- Holds one side of a small video camera in an aircraft's nose, keeps motor vibration out of the picture, and lets the pilot turn the camera by hand to an angle that then stays.
- Camera side: a flat face with two M2 tapped holes, 6 mm apart, 3 mm either side of the tilt axis. The flat reaches 3 mm in front of the axis, 6 mm behind it, and 6 mm either way along the line of the holes.
- Frame side: an upright plate 2 mm thick, its inner face 1.5 mm from the camera, with an 11 mm round window on the tilt axis.
- Two M2 screws with 3.5 mm heads come in from outside the plate and turn with the camera.
- The camera weighs about 8 g and sees some 30 g in a hard landing: 2.4 N, shared by two sides.
- Outdoors, dry, dusty. 4,000 a year.

One soft piece can do all three jobs if it is squeezed. I press it in silicone, in a two-part mould that parts at the back of the flange.

The flange is 16 mm across and 1.8 mm thick, for a gap of 1.5 mm. The 0.3 mm of squeeze presses it on the frame plate and gives the friction that holds the angle. The flange is wider than the camera's flat, which backs only about 28 of the 106 mm² that bear on the plate, most of it behind the axis. The rest hangs free and adds little, so count on about a quarter of a full ring's grip. No metal of the camera touches the plate.

An 11 mm plug fills the plate's window and is the tilt bearing. It ends 3.5 mm from the camera's face, level with the outside of the plate. The two screw holes are 2.1 mm. The heads reach 3 + 1.75 = 4.75 mm from the axis, inside the plug's 5.5 mm, so they turn with it and don't rub on the plate. The holding torque has to be tried on a camera.

The model, in CadQuery:

```python
"""Camera damper. The flange is squeezed between camera and cage plate, and the plug turns stiffly in the plate's window."""

import cadquery as cq

M2 = 2
CAGE_W, CAGE_T = 23, 2
DAMPER_D, DAMPER_FLANGE_D, DAMPER_SQUEEZE = 11, 16, 0.3
CAMERA_W = 20
CAMERA_SCREWS = 6
DAMPER_FLANGE_T = (CAGE_W - CAMERA_W) / 2 + DAMPER_SQUEEZE

damper = (
    cq.Workplane("XY")
    .circle(DAMPER_FLANGE_D / 2)
    .extrude(DAMPER_FLANGE_T)
    .union(cq.Workplane("XY").circle(DAMPER_D / 2).extrude((CAGE_W - CAMERA_W) / 2 + CAGE_T))
    .cut(
        cq.Workplane("XY")
        .rarray(CAMERA_SCREWS, 1, 2, 1)
        .circle(M2 / 2 + 0.05)
        .extrude((CAGE_W - CAMERA_W) / 2 + CAGE_T)
    )
)

result = damper
```
